On the front of a forklift valve, one block covers the lift spool's centring spring and carries the solenoid that unlocks lowering. Positions are x/y from the spool's axis, heights off the housing face, in mm.

- Spring seat: 24.6 wide, held at height 22.8. A 13 mm screw head moves out to 27.8.
- Lock at 4/26: a 15 mm poppet rises to the face and must stop there. The chamber above it holds 200 bar.
- Solenoid: M20 × 1.5, seated at height 32; its 11.8 mm plunger reaches down to the face.
- With a dead battery, an M10 × 1 screw worked from above drains that chamber into a 3 mm hole in the housing at 14/13, with an O-ring round it in a recess of the housing. It shuts on a pressed-in steel seat of 6.5 mm. A 2 mm spring pin in the block at 17.1/37.5 crosses the screw's waist and stops it after 1.5 turns, so that nobody can turn it out under pressure.
- Housing: M6 threads at -14/35, -7/-22, 25/17; 4 mm dowels at -10/17, 11/-17.
- Three-axis machining, 3,000 a year.

Load pressure stands in this block for as long as the forks are up, so it must have no pores. I forge it in 6061-T6 and machine the holes.

The seal round the lock is 21 mm across, so 200 bar pushes the block off with 346 mm² × 20 MPa = 6.9 kN. Two of the three screws stand on opposite sides of the lock to hold that.

The lock's chamber opens to the housing through a 13 mm hole. The plunger passes it, while the rim stops the 15 mm poppet.

The lowering screw's bore runs 10 mm beside the lock's axis. The radii there are 7.5 and 3.4 mm, so the bore breaks into the chamber's side and needs no cross drilling. It lies on the forging's parting plane, 13 mm off the face, where its round 22 mm boss leaves both dies freely.

Draft is 3 degrees. The block is 32 mm high over spring and solenoid and 26.5 mm or less elsewhere. Behind the screw head's room, 3.5 mm of metal remains.

CAD program (FreeCAD, mm):

```python
"""Lift block."""

import math
import FreeCAD as App
import Part
from FreeCAD import Vector

LIFT_X = 68
TILT_X = 138
LOCK = (4, 26)  # lock poppet and solenoid, from their spool
STROKE = 6
PACK = 23
SUNK = 0.2  # a seal plate lies this far under the face, so that it never holds its block off
SEAL_W = 2.7
BLOCK_H = 32
BLOCK_EAR = 26.5
BLOCK_SEAT = 25.5
PARTING, FORGE_DRAFT, FORGE_STOCK = 13, 3, 1
BLOCK_SCREWS = {x: [(-14, 35), (-7, -22), third] for x, third in ((LIFT_X, (25, 17)), (TILT_X, (15, 10.5)))}
BLOCK_OUTLINES = {x: [(-22.5, 43.5), (-22.5, 28), (-16.5, 21), (-16.5, -14), (-15, -29.5), (2, -29.5), (18, -23), *ear, (21, 43.5)]
                  for x, ear in ((LIFT_X, [(18, 2), (32.5, 10), (32.5, 23), (21, 29)]), (TILT_X, [(18, -6), (21, 5)]))}
BLOCK_PAD = [(-13.5, 22), (-13.5, -17), (0, -25), (15, -20), (15, 22)]
BLOCK_LUG = [(-8, 4), (-21, -3), (-21, -12), (-8, -20)]
DOWELS = [(-10, 17), (11, -17)]
DOWEL_D = 4
DOWEL_OUT = 4
NEEDLE_X, NEEDLE_Z, NEEDLE_TOP, NEEDLE_BOSS, DRAIN_Y = 14, PARTING, 50, 22, 13
NEEDLE_DEPTH = 29
NEEDLE_THREAD = 9.5
NEEDLE_SEAT_D = 6.5
NEEDLE_SEAT_L = 4.5
KEEPER = (NEEDLE_X + 3.1, NEEDLE_TOP - 12.5)
KEEPER_D = 2
M6_CLEAR = 6.6
WAYS = {"+Y": Vector(0, 1, 0), "+Z": Vector(0, 0, 1), "-Z": Vector(0, 0, -1)}
POINT = math.tan(math.radians(20))
M20 = [("lead", 22.2, 0, 60), ("flat", 21.25, 2.8), ("tap", 20, 13.5, 1.5)]
FACE_SEAL = ("flat", 20, 1.5)  # only its depth, 1.5, is used here
POPPET_SEAL = 21  # what covers a poppet's bore has a groove with both walls, for an O-ring 17 x 2
BLOCK_GROOVE = Vector(*LOCK, 0)
SPRING_ROOM = ("-Z", (0, 0, 0), [("flat", 25.5, PACK - SUNK), ("flat", 19, PACK + STROKE - 0.5)])
NEEDLE_HOLES = [("+Y", (NEEDLE_X, NEEDLE_TOP, NEEDLE_Z),
                 [("tap", 10, NEEDLE_THREAD + 1.5, 1), ("flat", 9, 14), ("lead", 7.8, 14, 60), ("ream", 7, 22), ("flat", 6.8, NEEDLE_DEPTH),
                  ("ream", NEEDLE_SEAT_D, NEEDLE_DEPTH + NEEDLE_SEAT_L - 0.5), ("flat", 6.4, NEEDLE_DEPTH + NEEDLE_SEAT_L),
                  ("drill", 4, NEEDLE_TOP - DRAIN_Y)]),
                ("-Z", (NEEDLE_X, DRAIN_Y, 0), [("drill", 3, NEEDLE_Z)]),
                ("-Z", (*KEEPER, 0), [("drill", KEEPER_D, NEEDLE_Z)]), ("+Z", (*KEEPER, BLOCK_EAR), [("drill", KEEPER_D, 12.5)])]
BLOCK_HOLES = {x: [
    SPRING_ROOM, ("+Z", (*LOCK, BLOCK_H), [*M20, ("drill", 18.5, 16), ("drill", 15, 24), ("drill", 13, BLOCK_H + 0.5)]),
    *[("-Z", (*at, 0), [("drill", M6_CLEAR, BLOCK_EAR + 3)]) for at in screws],
    *[("+Z", (*at, BLOCK_H), [("flat", 11, BLOCK_H - BLOCK_SEAT)]) for at in screws],
    *[("-Z", (*at, 0), [("ream", DOWEL_D + 0.03, DOWEL_OUT + 1), ("drill", DOWEL_D - 0.2, DOWEL_OUT + 2)]) for at in DOWELS],
    *NEEDLE_HOLES * (x == LIFT_X)] for x, screws in BLOCK_SCREWS.items()}


def turned(outline):
    """A solid of revolution about Z, closed to the axis at both ends of its outline."""
    points = [Vector(r, 0, z) for r, z in dict.fromkeys([(0, outline[0][1]), *outline, (0, outline[-1][1])])]
    face = Part.Face(Part.makePolygon([*points, points[0]]))
    return face.revolve(Vector(0, 0, 0), Vector(0, 0, 1), 360)


def hole(steps):
    outline, depth = [], 0
    for (how, d, end, *more), (_, below, *_) in zip(steps, [*steps[1:], ("", 0)]):
        outline += [(d / 2, -depth), (d / 2, -end)]
        depth = end + (d - below) / 2 * (1 / math.tan(math.radians(more[0] / 2)) if how == "lead" else POINT * (how == "drill"))
    return turned([*outline, (0, -depth)][::-1])


def drill(piece, holes):
    """Cuts stepped holes into a piece."""
    tools = []
    for face, at, steps in holes:
        tool = hole(steps)
        tool.Placement = App.Placement(Vector(*at), App.Rotation(Vector(0, 0, 1), WAYS[face]))
        tools.append(tool)
    return piece.cut(tools)


def profile(outline, z, corner, inset=0):
    """A counterclockwise outline with round corners, its sides moved in by the inset."""
    points = [Vector(*point, z) for point in outline]
    arcs = []
    for before, at, after in zip([points[-1], *points], points, [*points[1:], points[0]]):
        u = (at - before).normalize()
        v = (after - at).normalize()
        n1, n2 = Vector(-u.y, u.x, 0), Vector(-v.y, v.x, 0)
        r = math.copysign(corner, u.cross(v).z)  # negative in a hollow corner
        centre = at + (n1 + n2) * (r / (1 + u.dot(v)))
        arcs.append([centre - n * (r - inset) for n in (n1, (n1 + n2).normalize(), n2)])
    edges = []
    for arc, following in zip(arcs, [*arcs[1:], arcs[0]]):
        edges += [Part.Arc(*arc).toShape(), Part.makeLine(arc[2], following[0])]
    return Part.Wire(edges)


def prism(outline, z0, z1, corner, taper, edge=0):
    inset = abs(z1 - z0) * math.tan(math.radians(taper))
    piece = Part.makeLoft([profile(outline, z0, corner), profile(outline, z1, corner, inset)], True, True)
    if edge:
        piece = piece.makeFillet(edge, [e for e in piece.Edges if e.CenterOfMass.z > z1 - 0.001])
    return piece


def ring(outside, inside, height, at):
    return Part.makeCylinder(outside / 2, height, at).cut(Part.makeCylinder(inside / 2, height, at))


def seal_groove(at):
    return ring(POPPET_SEAL, POPPET_SEAL - 2 * SEAL_W, FACE_SEAL[2], at)


def forged(outline, top, corner, edge):
    """Drafted both ways from the parting."""
    lower = prism(outline, PARTING, -FORGE_STOCK, corner, FORGE_DRAFT)
    return prism(outline, PARTING, top, corner, FORGE_DRAFT, edge).fuse(lower).removeSplitter()


def block_forging(x):
    forging = forged(BLOCK_OUTLINES[x], BLOCK_EAR, 6, 1.5)
    forging = forging.fuse(forged(BLOCK_LUG, PARTING + 3, 3, 1.5)).removeSplitter()
    # where the lug meets the side of the block
    seam = [e for e in forging.Edges
            if -17 < e.CenterOfMass.x < -15 and -16 < e.CenterOfMass.y < 0 and e.CenterOfMass.z < PARTING + 3.1]
    forging = forging.makeFillet(2, seam)
    forging = forging.fuse(prism(BLOCK_PAD, BLOCK_EAR - 2, BLOCK_H + FORGE_STOCK, 5, FORGE_DRAFT, 2.5)).removeSplitter()
    lock = Part.makeCone(16.2, 15.7, BLOCK_H + FORGE_STOCK - (BLOCK_EAR - 2), Vector(*LOCK, BLOCK_EAR - 2))
    forging = forging.fuse(lock).removeSplitter()
    if x == LIFT_X:  # the boss of the lowering screw
        boss = Part.makeCylinder(NEEDLE_BOSS / 2, 28 + FORGE_STOCK, Vector(NEEDLE_X, NEEDLE_TOP - 28, NEEDLE_Z), WAYS["+Y"])
        forging = forging.fuse(boss).removeSplitter()
    return forging


x = LIFT_X

piece = block_forging(x)
piece = piece.common(Part.makeBox(100, 50 + NEEDLE_TOP, BLOCK_H, Vector(-50, -50, 0)))
piece = piece.cut(seal_groove(BLOCK_GROOVE))
piece = drill(piece, BLOCK_HOLES[x])

result = piece.removeSplitter()
Part.show(result)
```
